This is the arm's outer body, from the wrist drive up to the wearer's stump. Heights run from its lower edge, on the arm's axis, and bearings from the palm side toward the thumb. The drive's foot is 49.9 mm across, with four M3 threads at height 5, on bearings 11°, 101°, 191° and 281°. Its support ring is a cone, 55 mm across at height 40.5 and 60.2 at 72.5, with three M3 threads at 54.5, on bearings −54°, 70° and 188°. The elbow axis is at 183; two steel straps, mid-planes 71 mm apart, are riveted on inside. The stump ends at 105, and the elbow must bend 130°. A floor is glued in under the stump, its rim at 101 to 104, and 1 mm rubber behind the stump, a band at 131 to 144 and a pad near 107. A bracket for the cable's plug, 9 mm wide, stands inside on bearing 64° from 83.5 to 94.5, with an M2 thread at 89.5. Experimenters must see and reach valves at heights 62 to 85. A gas elbow, 5 mm high, and a 3.8 mm cable enter at the back, near 82 and 95. The fingers, 319 mm below the elbow, press with 20 N. Expect sweat, 0 to 40 °C and 750 mm falls. Keep within 85 mm across, local humps apart. Twenty a year.

Twenty a year pays for no mould, and a hand laminate would need every seat cut afterwards. I print the shell in PA12, then fill, sand and paint it. The wall is about 2.5 mm and follows the drive and its cone, so the outside grows from 55 mm at the wrist to 79 mm.

The rim drops to height 104.5 in front so that the elbow can fold. It stands at 153 behind the stump and rises to 180 at the sides to back the straps. A window from height 12 to 93 shows the valves and lets a hand tool in. Where it is widest, rather more than half the ring is left. At height 77, half a ring has a modulus of about 1,200 mm³, and 20 N × 213 mm over that is about 4 MPa, little for nylon.

The gas elbow lies in a channel through a hump 6.5 mm high, so a fall lands on nylon and not on brass. Screw heads sit in printed countersinks.

The part in CadQuery (millimetres):

```python
"""Forearm shell."""

import math
import cadquery as cq

LEAD = 0.4  # lead-in chamfer
CSK_HEAD = 2.24  # ISO 10642 head over thread diameter
TWIST = 8  # rim, straps and the support ring's screws stand turned that many degrees against the window
SHELL_WALL = 2.5
SHELL_SKIN = [(27.5, 0), (29.3, 31), (31.4, 59), (34.1, 87), (36.8, 114), (38.9, 142), (39.4, 162), (38.1, 184)]
SHELL_BORE, SHELL_SEAT = 50.3, 10
RIM = [(0, 104.5), (13, 106.3), (25, 110.6), (37, 118), (48, 128.6), (58, 141), (66, 154), (73, 167), (81, 177.5), (90, 180.2), (99, 178), (107, 171), (117, 164.5), (130, 159), (146, 155), (162, 153.4), (180, 153)]  # (bearing, height), front to back
RIM_ROUND = 1.1  # inside and outside
WINDOW = [(-56, 90.5), (-43, 91), (-24, 91.5), (-9, 92.4), (-2, 93.4), (7, 93.5), (13, 92.7), (20, 93.2), (32, 92.8), (47, 90.4), (60, 86), (67, 80.5), (69, 73), (65, 65), (55, 60.5), (52, 55.5), (56, 49), (64, 41), (71, 33), (73, 25), (67, 21), (54, 20), (45, 18.6), (32, 17.8), (18, 15.7), (10, 13.5), (-4, 12.2), (-20, 13.2), (-31, 13.6), (-45, 16.7), (-61, 20.3), (-75, 26), (-78, 35), (-63, 40.3), (-51, 43.5), (-42, 46.6), (-39, 52), (-42, 58.6), (-50, 63), (-67, 66.7), (-80, 72.5), (-80, 81.5), (-68, 87.5)]
STITCH_D, STITCH_PITCH = 1.6, 4.4  # holes for the leather rim
STITCH_FRONT, STITCH_BACK = (29, 5), (21, 11.5)  # (count, distance from the rim); the rear row runs behind the band
BAYONET = [(33, 7.2), (43, 7.4), (50, -1)]  # the slot's centre line
BAYONET_W = 3.2
PINHOLE_BEARING, PINHOLE_Z, PINHOLE_D = -70, 49, 1
FOOT_SCREWS, FOOT_SCREW_Z = [11, 101, 191, 281], 5
CRADLE_SCREWS, CRADLE_SCREW_Z = [TWIST - 62, TWIST + 62, TWIST + 180], 54.5
SHELL_SCREW_HEAD = 6.5
EYE_Z = 183
EYES_APART = 71
EYE_R = 7
EYE_SPOT = 11
STRAP_T, STRAP_BEND_R, STRAP_K, STRAP_BEND = 2.5, 2.5, 0.38, 21.5
STRAP_HALF = [(EYE_R, 0), (8.6, -21.5), (20.5, -77.5), (9, -77.5), (2.4, -41)]  # flat, from the eye; the legs' ends
STRAP_CREASE = [(5.4, -46), (9.6, -27)]
STRAP_TOE_R = 4.5
RIVET_TOP, RIVET_LEG = (0, -33), (13.2, -71.5)
RIVET_HOLE = 4.1
RIVET_HEAD = 7
RIVET_WALL = 2
BAND_Z, BAND_H, BAND_R, LINING_T = 131.3, 13, 36.5, 1
BAND_SPAN = 61  # each way from the back
PAD_Z, PAD_R, PAD_LEAN = 107, 33.9, 5.4
PAD_LOBE_R, PAD_LOBE_X, PAD_WAIST_R, PAD_BELOW = 10, 8, 5, 2.4  # its lower edge
STUD_X = 7.5
STUD_Y = 3.4
STUD_HOLE = 2.1
STUD_HEAD = 3.5
STUD_GRIP = 3
FLOOR_Z = 104
FLOOR_RIM = 3
LEDGE_W, LEDGE_T = 1.8, 0.8  # the floor stands on this ledge of the shell, clear of the cable plug's lift
CRADLE_Z = 40.5
CRADLE_H = 32
CRADLE_R = (27.5, 30.1)
BRACKET_BEARING, BRACKET_FACE, BRACKET_Z = 64, 31.3, 83.5
BRACKET_T = 2
BRACKET_W = 9
BRACKET_H = 11
BRACKET_BEND_R = 2
BRACKET_SCREW_Z = 6
KEY_W, KEY_H, KEY_HIGH, KEY_PLAY = 1.5, 5, 1.2, 0.1  # a rib of the shell round the bracket's end keeps it from turning
CORD_BEARING = 149
CORD_Z = 95.5
CORD_SEAT = 34.4
GRIP_HOLE = 8
GRIP_FLATS = 7.3
GRIP_PANEL = 1.6
GRIP_HEAD = 11
UNION_BEARING = 191
UNION_Z = 82
UNION_SEAT = 33.4
UNION_PANEL = 2.5
UNION_LEAN = 6
UNION_TAIL_Z = 2.7
GUARD_W, GUARD_ENDS, GUARD_H, GUARD_TAPER, GUARD_ROUND = 13, (-2, 11), 6.5, 30, 1.5  # the elbow lies sunk in this hump of the shell
GUARD_WAY = 7.4
GUARD_WAY_END = 12
GUARD_EYE = 3.4
INLET = dict(thread=5, screwed=3, flats=7, hex_h=3.5, tail=2.5, tail_h=7, way=1.5)


def polar(r, bearing, z=0):
    return cq.Vector(r * math.sin(math.radians(bearing)), -r * math.cos(math.radians(bearing)), z)


def radial(r, bearing, z):
    """A place whose z points away from the arm's axis and whose y points up."""
    return cq.Location(cq.Plane(polar(r, bearing, z), polar(1, bearing + 90), polar(1, bearing)))


def on(place, offset=0):
    """A workplane at a place, shifted along its z."""
    return cq.Workplane(cq.Plane(place)).workplane(offset=offset)


def tilt(angle):
    return cq.Location((0, 0, 0), (1, 0, 0), angle)


def shell_r(z):
    (r0, z0), (r1, z1) = next(pair for pair in zip(SHELL_SKIN, SHELL_SKIN[1:]) if z <= pair[1][1])
    return r0 + (r1 - r0) * (z - z0) / (z1 - z0)


def turned(profile):
    """A turned piece from its half section."""
    return cq.Workplane("XZ").polyline(profile).close().revolve(360, (0, 0, 0), (0, 1, 0))


def tube(rows):
    """A smooth solid through circles of (radius, height)."""
    rings = []
    for r, z in rows:
        arcs = [cq.Edge.makeThreePointArc(*[polar(r, TWIST + b + k, z) for k in (-45, 0, 45)]) for b in range(0, 360, 90)]
        rings.append(cq.Wire.assembleEdges(arcs))
    return cq.Solid.makeLoft(rings)


def sink(seat, size, head, depth, room=0.2):
    """A countersunk clearance hole under a plane, open for a few millimetres above it."""
    r = (size + room) / 2
    return turned([(0, 8), (head / 2, 8), (head / 2, 0), (r, r - head / 2), (r, -depth), (0, -depth)]).val().moved(seat)


def rim_points():
    return [(TWIST + b, z) for b, z in RIM[:-1]] + [(TWIST - b, z) for b, z in RIM[:0:-1]]


def radial_cut(points):
    """The face that cuts square through the shell's wall along a closed line of (bearing, height)."""
    steps = list(range(len(points) + 1))
    lines = [cq.Edge.makeSpline([polar(shell_r(z) + out, b, z) for b, z in points], periodic=True, parameters=steps) for out in (-8, 5)]
    return cq.Face.makeRuledSurface(*lines)


def stitches():
    """Evenly spaced places below the front scoop and the rear rim."""
    for middle, (count, margin), rows in ((0, STITCH_FRONT, RIM[:8]), (180, STITCH_BACK, RIM[:10:-1])):
        half = [(math.radians(b - middle) * shell_r(z), z) for b, z in rows]
        line = cq.Edge.makeSpline([cq.Vector(x, z) for x, z in sorted({(s * x, z) for x, z in half for s in (1, -1)})])
        steps = [line.positionAt(k / 40) + line.tangentAt(k / 40).cross(cq.Vector(0, 0, 1)) * margin for k in range(41)]
        row = cq.Edge.makeSpline(steps)
        for k in range(count):
            p = row.positionAt(0.5 + (k - count // 2) * STITCH_PITCH / row.Length())
            yield radial(shell_r(p.y), TWIST + middle + math.degrees(p.x / shell_r(p.y)), p.y)


def strap_flat(margin):
    outline = (
        cq.Workplane("XY")
        .polyline([(-x, y) for x, y in STRAP_HALF] + STRAP_HALF[::-1])
        .threePointArc((0, EYE_R), (-EYE_R, 0))
        .close()
    )
    flat = cq.Face.makeFromWires(outline.val())
    toes = [v for v in flat.Vertices() if abs(v.Y - STRAP_HALF[2][1]) < 0.01]
    return cq.Face.makeFromWires(flat.fillet2D(STRAP_TOE_R, toes).outerWire().offset2D(margin, "arc")[0])


def strap_fold(side, turn=1):
    """For one leg: the frame of its bend line (y toward the leg), the bend allowance, and where the flat lies after that share of the bend."""
    a, b = [cq.Vector(side * x, y) for x, y in STRAP_CREASE][::-side]
    line = cq.Location(cq.Plane(a, b - a, cq.Vector(0, 0, 1)))
    allowance = math.radians(STRAP_BEND) * (STRAP_BEND_R + STRAP_K * STRAP_T)
    axis = line * cq.Location((0, -allowance / 2, STRAP_T + STRAP_BEND_R))
    return line, allowance, axis * tilt(STRAP_BEND * turn) * cq.Location((0, -allowance * turn, 0)) * axis.inverse


def strap_blank(margin):
    flat = strap_flat(margin)
    up = cq.Vector(0, 0, STRAP_T)
    sheet = cq.Workplane(obj=cq.Solid.extrudeLinear(flat, up))
    strap, bends = sheet, []
    for side in (1, -1):
        line, allowance, bent = strap_fold(side)
        strap = strap.cut(on(line).center(0, 20 - allowance / 2).rect(120, 40).extrude(STRAP_T))
        leg = sheet.intersect(on(line).center(0, 20 + allowance / 2).rect(120, 40).extrude(STRAP_T))
        sections = []
        for k in (0, 0.5, 1):
            y = allowance * (k - 0.5)
            across = cq.Edge.makeLine(cq.Vector(-30, y, 0), cq.Vector(30, y, 0)).moved(line).intersect(flat).Edges()[0]
            a, b = across.startPoint(), across.endPoint()
            sections.append(cq.Wire.makePolygon([a, b, b + up, a + up], close=True).moved(strap_fold(side, k)[2]))
        bends += [cq.Solid.makeLoft(sections), leg.val().moved(bent)]
    for piece in bends:
        strap = strap.union(piece)
    return strap


STRAP_PLACES = [cq.Location(cq.Plane(polar((EYES_APART + STRAP_T) / 2, TWIST + b, EYE_Z), polar(1, TWIST + b - 90), polar(-1, TWIST + b))) for b in (90, 270)]
RIVET_PLACES = [cq.Location((*RIVET_TOP, 0)), *[strap_fold(side)[2] * cq.Location((side * RIVET_LEG[0], RIVET_LEG[1], 0)) for side in (1, -1)]]


def make_rim_band():
    """Lies round +y, from z = 0 up."""
    return (
        cq.Workplane(cq.Plane(cq.Vector(0, 0, 0), polar(1, 180 - BAND_SPAN), polar(1, 90 - BAND_SPAN)))
        .moveTo(BAND_R - LINING_T / 2, BAND_H / 2)
        .rect(LINING_T, BAND_H)
        .revolve(2 * BAND_SPAN, (0, 0, 0), (0, 1, 0))
    )


def pad_outline(z):
    """Two lobes with a rounded waist, cut off below."""
    reach = PAD_LOBE_R + PAD_WAIST_R
    waist_y = math.sqrt(reach**2 - PAD_LOBE_X**2)
    x, y = PAD_LOBE_X * PAD_WAIST_R / reach, waist_y * PAD_LOBE_R / reach
    end = PAD_LOBE_X + math.sqrt(PAD_LOBE_R**2 - PAD_BELOW**2)
    return (
        cq.Workplane("XY")
        .workplane(offset=z)
        .moveTo(-end, -PAD_BELOW)
        .lineTo(end, -PAD_BELOW)
        .threePointArc((PAD_LOBE_X, PAD_LOBE_R), (x, y))
        .threePointArc((0, waist_y - PAD_WAIST_R), (-x, y))
        .threePointArc((-PAD_LOBE_X, PAD_LOBE_R), (-end, -PAD_BELOW))
        .close()
    )


def make_stump_pad():
    """Its back touches the origin, and it curls toward +z."""
    drum = cq.Workplane("XZ", origin=(0, PAD_R, PAD_R)).circle(PAD_R).extrude(2 * PAD_R)
    back = pad_outline(-PAD_R).extrude(2 * PAD_R).cut(drum).faces(">Z").val()
    return back.thicken(LINING_T)


BAND_PLACE = cq.Location((0, 0, BAND_Z), (0, 0, 1), TWIST)
PAD_PLACE = cq.Location((0, PAD_R, PAD_Z)) * tilt(90 - PAD_LEAN)
STUD_PLACE = cq.Location((0, STUD_Y, PAD_R), (0, 1, 0), -math.degrees(STUD_X / PAD_R)) * cq.Location((0, 0, LINING_T - PAD_R))
BRACKET_PLACE = cq.Location(cq.Plane(polar(BRACKET_FACE, BRACKET_BEARING, BRACKET_Z), polar(1, BRACKET_BEARING), cq.Vector(0, 0, 1)))
SHELL_SCREW_SEATS, CRADLE_SCREW_SEATS = [[radial(shell_r(z) - 0.1, b, z) for b in bearings] for bearings, z in ((FOOT_SCREWS, FOOT_SCREW_Z), (CRADLE_SCREWS, CRADLE_SCREW_Z))]
BRACKET_SCREW_SEAT = radial(shell_r(BRACKET_Z + BRACKET_SCREW_Z) - 0.1, BRACKET_BEARING, BRACKET_Z + BRACKET_SCREW_Z)
GRIP_PLACE, UNION_PLACE = radial(CORD_SEAT, CORD_BEARING, CORD_Z), radial(UNION_SEAT, UNION_BEARING, UNION_Z) * tilt(UNION_LEAN)
UNION_TAIL = cq.Location((0, 0, UNION_TAIL_Z)) * tilt(-90)  # the hose leaves along its z


def union_guard():
    """Its foot lies inside the shell's wall."""
    foot, high = -2 * SHELL_WALL, GUARD_H + 2 * SHELL_WALL
    width = GUARD_W + 2 * high * math.tan(math.radians(GUARD_TAPER))
    return (
        cq.Workplane("XY")
        .workplane(offset=foot)
        .center(0, sum(GUARD_ENDS) / 2)
        .slot2D(GUARD_ENDS[1] - GUARD_ENDS[0] + width, width, 90)
        .extrude(high, taper=GUARD_TAPER)
        .faces(">Z")
        .edges()
        .fillet(GUARD_ROUND)
    )


guard = union_guard().val().moved(UNION_PLACE)
cone = [(r, CRADLE_Z + z) for r, z in zip(CRADLE_R, (0, CRADLE_H))]
socket = [cone[1], *[(r - SHELL_WALL, z) for r, z in SHELL_SKIN if z > cone[1][1]]]
ledge_z = FLOOR_Z - FLOOR_RIM
wall = shell_r(ledge_z) - SHELL_WALL

shell = (
    cq.Workplane(obj=tube(SHELL_SKIN))
    .union(guard)
    .cut(tube(socket))
    .cut(turned([(0, 0), (SHELL_BORE / 2 + LEAD, 0), (SHELL_BORE / 2, LEAD), (SHELL_BORE / 2, SHELL_SEAT), *cone, (0, cone[1][1])]))
)
for outline in (rim_points(), WINDOW):
    shell = cq.Workplane(obj=max(shell.val().split(radial_cut(outline)).Solids(), key=lambda s: s.Volume()))
rim = [e for e in shell.edges().vals() if e.BoundingBox().zmin > RIM[0][1] - 1]
rim = [e for e in rim if len({math.hypot(v.X, v.Y) > shell_r(v.Z) - 1 for v in e.Vertices()}) == 1]
shell = shell.newObject(rim).fillet(RIM_ROUND)
shell = shell.union(turned([(wall + LEAD, ledge_z), (wall - LEDGE_W, ledge_z), (wall - LEDGE_W, ledge_z - LEDGE_T), (wall + LEAD, ledge_z - LEDGE_T - LEDGE_W - LEAD)]))

for a, b in zip(BAYONET, BAYONET[1:]):
    middle, across = (a[0] + b[0]) / 2, shell_r(0) * math.sin(math.radians(b[0] - a[0]) / 2)
    run, rise = 2 * across, b[1] - a[1]
    shell = shell.cut(
        on(radial(shell_r(0), middle, 0), -4)
        .center(0, (a[1] + b[1]) / 2)
        .slot2D(math.hypot(run, rise) + BAYONET_W, BAYONET_W, math.degrees(math.atan2(rise, run)))
        .extrude(8)
    )
shell = shell.cut(cq.Compound.makeCompound([on(p, -2 * SHELL_WALL).circle(STITCH_D / 2).extrude(4 * SHELL_WALL).val() for p in stitches()]))

# shallow seats for straps and rivet heads
blank = strap_blank(0.8).val()
for place in STRAP_PLACES:
    shell = shell.cut(blank.moved(place)).cut(on(place).circle(EYE_SPOT / 2).extrude(-2 * SHELL_WALL))
    for rivet in RIVET_PLACES:
        shell = shell.cut(on(place * rivet, -2 * SHELL_WALL).circle(RIVET_HOLE / 2).extrude(4 * SHELL_WALL))
        shell = shell.cut(on(place * rivet, -RIVET_WALL).circle(RIVET_HEAD / 2 + 0.1).extrude(-SHELL_WALL))

shell = (
    shell.cut(make_rim_band().val().moved(BAND_PLACE))
    .cut(make_stump_pad().moved(PAD_PLACE))
    .cut(on(PAD_PLACE * STUD_PLACE, -2 * SHELL_WALL).circle(STUD_HOLE / 2).extrude(4 * SHELL_WALL))
    .cut(on(PAD_PLACE * STUD_PLACE, -STUD_GRIP).circle(STUD_HEAD / 2 + 0.1).extrude(-SHELL_WALL))
)

# flat pad for the bracket
shell = (
    shell.union(
        on(BRACKET_PLACE, BRACKET_T + BRACKET_BEND_R)
        .box(1.5, BRACKET_W - 2, BRACKET_H - BRACKET_T - BRACKET_BEND_R, centered=(False, True, False))
    )
    .union(
        on(BRACKET_PLACE, BRACKET_H + KEY_W - KEY_H)
        .center(-KEY_HIGH, 0)
        .box(KEY_HIGH + 1.6, BRACKET_W + 2 * KEY_W, KEY_H, centered=(False, True, False))
    )
    .cut(
        on(BRACKET_PLACE, KEY_PLAY - 1)
        .center(-3, 0)
        .box(3, BRACKET_W + 2 * KEY_PLAY, BRACKET_H + 1, centered=(False, True, False))
    )
)

# flat seats for the gas union and the cable's bush
shell = (
    shell.union(on(UNION_PLACE).circle(GRIP_HEAD / 2).extrude(-UNION_PANEL))
    .cut(on(UNION_PLACE, -2 * SHELL_WALL).circle(INLET["thread"] / 2 + 0.15).extrude(4 * SHELL_WALL))
    .cut(
        on(UNION_PLACE)
        .center(0, -GUARD_WAY / 2)
        .box(GUARD_WAY, GUARD_WAY_END + GUARD_WAY / 2, 2 * GUARD_H, centered=(True, False, False))
    )
    .cut(on(UNION_PLACE * UNION_TAIL).circle(GUARD_EYE / 2).extrude(GUARD_WAY_END + GUARD_W))
)
grip_flats = on(GRIP_PLACE, -SHELL_WALL).rect(2 * GRIP_HOLE, GRIP_FLATS).extrude(2 * SHELL_WALL)
shell = (
    shell.cut(on(GRIP_PLACE).circle(GRIP_HEAD / 2 + 0.3).extrude(SHELL_WALL))
    .cut(on(GRIP_PLACE, -GRIP_PANEL).circle(GRIP_HEAD / 2 + 0.3).extrude(-SHELL_WALL))
    .cut(on(GRIP_PLACE, -SHELL_WALL).circle(GRIP_HOLE / 2).extrude(2 * SHELL_WALL).intersect(grip_flats))
)

pinhole = radial(shell_r(PINHOLE_Z), PINHOLE_BEARING, PINHOLE_Z)
shell = (
    shell.cut(on(pinhole, -1.5 * SHELL_WALL).circle(PINHOLE_D / 2).extrude(3 * SHELL_WALL))
    .cut(cq.Compound.makeCompound([sink(seat, 3, SHELL_SCREW_HEAD, 4) for seat in SHELL_SCREW_SEATS + CRADLE_SCREW_SEATS]))
    .cut(sink(BRACKET_SCREW_SEAT, 2, 2 * CSK_HEAD, 4))
)

result = shell
```
